- Takes torque from a bevel crown wheel and drives the last gear of a gearbox.
- Datum: z along the axis, 0 at mid-housing.
- Two tapered roller bearings, 25 bore, 22 wide, inner faces at z ±48.
- Crown wheel: bore 28, hub from z 18 to 48, pressed on, key 8 × 7 × 25 sunk 4 mm at z 33.
- Driven wheel: 62 teeth, module 2, 15° right-hand helix, profile shift 0.73, teeth from z -46 to -2, on a parallel axis 83 mm away. The ratio is 62:16.
- Torque up to 314 N m, up to 477 rpm, both ways, in oil at up to 90 °C.
- Yearly need: 400.

Sixteen teeth of module 2 have a root diameter of only 30.1 mm. A separate pinion bored to pass over a 25 mm seat would keep about 2.5 mm of wall before any keyway, so the teeth are cut on the shaft. That makes the whole piece 16MnCr5: turned, hobbed, case-hardened, with ground seats.

The teeth run from z -48 to 0 and overlap the wheel by 2 mm at each end. A left-hand helix of 15° matches it, and a shift of 0.5 makes up the 83 mm.

Beside the teeth the shaft is necked to 30 mm for 11 mm, just under the root, so that the hob runs out without cutting into it. It then rises to 33 mm, which gives the crown wheel a shoulder at z 18.

The 28 mm wheel seat is the weakest place in torsion: 16 × 314,000 / (π × 28³) = 73 MPa, before the keyseat's notch.

The model, in CadQuery:

```python
"""Countershaft."""

from math import acos, atan, cos, degrees, hypot, pi, radians, sin, tan
import cadquery as cq

EDGE = 0.5  # lead-in chamfer
TIGHT = 0.02
CROWN_PRESS = 0.04
BEVEL_Y = 16
PRESSURE_ANGLE = 20
LAST_BACKLASH = 0.05
LAST_MODULE, LAST_TEETH = 2, 16
LAST_HELIX = -15  # left-handed on the countershaft, so that its thrust opposes the crown wheel's larger one
LAST_SHIFT = 0.5
LAST_Z0, LAST_Z1 = -48, 0
SMALL_BORE, SMALL_WIDTH = 25, 22  # 33205
KEY_WIDTH, KEY_HEIGHT, KEY_LENGTH = 8, 7, 25
KEY_SUNK, KEY_SEAT, KEY_Z = 4, 28, 33
COUNTER_CONE_Y = -LAST_Z0


def steps(start, *rest):
    """Cylinders (d, from, to) in a row, from the start and each one's (d, end)."""
    return [(d, z0, z1) for z0, (d, z1) in zip([start] + [z for _, z in rest], rest)]


SMALL_SEAT = SMALL_BORE + TIGHT
CROWN_NOSE = 2
COUNTER_END = COUNTER_CONE_Y + SMALL_WIDTH
COUNTERSHAFT = steps(-COUNTER_END, (SMALL_SEAT, -COUNTER_CONE_Y), (33, BEVEL_Y + CROWN_NOSE), (KEY_SEAT + CROWN_PRESS, COUNTER_CONE_Y - 0.5), (SMALL_SEAT, COUNTER_END))
HOB_NECK = [(16.5, 16), (15, 11), (15, LAST_Z1)]  # the hob runs out over it


def polar(r, angle):
    return r * cos(radians(angle)), r * sin(radians(angle))


def contour(rows, edge=EDGE):
    """The (r, z) line along a row of cylinders, its outer corners chamfered."""
    line = []
    for k, (d, z0, z1) in enumerate(rows):
        a, b = (min(edge, max((d - rows[n][0]) / 2, 0) if 0 <= n < len(rows) else d) for n in (k - 1, k + 1))
        line += [(d / 2 - a, z0), (d / 2, z0 + a), (d / 2, z1 - b), (d / 2 - b, z1)]
    return [p for p, q in zip(line, [(-1, 0)] + line) if hypot(p[0] - q[0], p[1] - q[1]) > 1e-6]


def solid_line(line):
    return [(0, line[0][1]), *line, (0, line[-1][1])]


def half_section(points):
    """A closed (r, z) outline, ready to be revolved about z."""
    return cq.Workplane("XZ").polyline(points).close()


def pitch_d(module, teeth, helix):
    return module * teeth / cos(radians(helix))


def tip_d(module, teeth, helix, shift):
    return pitch_d(module, teeth, helix) + 2 * module * (1 + shift)


def lead(module, teeth, helix):
    return pi * pitch_d(module, teeth, helix) / tan(radians(helix))


def helical_teeth(module, teeth, helix, shift, backlash, z0, z1):
    """Involute teeth from z0 to z1, with chamfered ends; at mid-face one of them stands on +x."""
    pitch, tip = pitch_d(module, teeth, helix) / 2, tip_d(module, teeth, helix, shift) / 2
    pressure = atan(tan(radians(PRESSURE_ANGLE)) / cos(radians(helix)))
    base, root, round_r = pitch * cos(pressure), tip - 2.25 * module, 0.2 * module
    twist, step = 360 * (z1 - z0) / lead(module, teeth, helix), 360 / teeth

    def half(r):
        roll = acos(min(base / r, 1))
        return degrees((pi / 2 + 2 * shift * tan(radians(PRESSURE_ANGLE))) / teeth - backlash / 2 / pitch + tan(pressure) - pressure - tan(roll) + roll)

    radii = [root + round_r + (tip - root - round_r) * k / 5 for k in range(6)]
    foot = half(radii[0]) + degrees(round_r / root)
    outline = cq.Workplane("XY", origin=(0, 0, z0)).moveTo(*polar(root, -twist / 2 - foot))
    for at in [k * step - twist / 2 for k in range(teeth)]:
        rising = [polar(r, at - half(r)) for r in radii]
        falling = [polar(r, at + half(r)) for r in reversed(radii)]
        outline = (
            outline.radiusArc(rising[0], 1.2 * round_r)
            .spline(rising[1:], includeCurrent=True)
            .threePointArc(polar(tip, at), falling[0])
            .spline(falling[1:], includeCurrent=True)
            .radiusArc(polar(root, at + foot), 1.2 * round_r)
            .threePointArc(polar(root, at + step / 2), polar(root, at + step - foot))
        )
    gear = outline.close().twistExtrude(z1 - z0, twist)
    for z, way in ((z0, module), (z1, -module)):
        gear = gear.cut(half_section([(tip - 2 * module, z - way), (tip + module, z - way), (tip + module, z + 2 * way)]).revolve())
    return gear


LAST_TIP_D = tip_d(LAST_MODULE, LAST_TEETH, LAST_HELIX, LAST_SHIFT)

# The floor of the parallel key's seat, on the +x side of the shaft
keyseat = (
    cq.Workplane("YZ", origin=(KEY_SEAT / 2 - KEY_SUNK, 0, 0))
    .center(0, KEY_Z)
    .slot2D(KEY_LENGTH, KEY_WIDTH, 90)
)

result = (
    half_section(solid_line(contour(COUNTERSHAFT)))
    .revolve()
    .cut(cq.Workplane("XY", origin=(0, 0, LAST_Z0)).circle(LAST_TIP_D).extrude(LAST_Z1 - LAST_Z0))
    .cut(half_section([*HOB_NECK, *[(LAST_TIP_D, z) for _, z in HOB_NECK[::-2]]]).revolve())
    .union(helical_teeth(LAST_MODULE, LAST_TEETH, LAST_HELIX, LAST_SHIFT, LAST_BACKLASH, LAST_Z0, LAST_Z1))
    .cut(keyseat.extrude(KEY_HEIGHT))
)
```
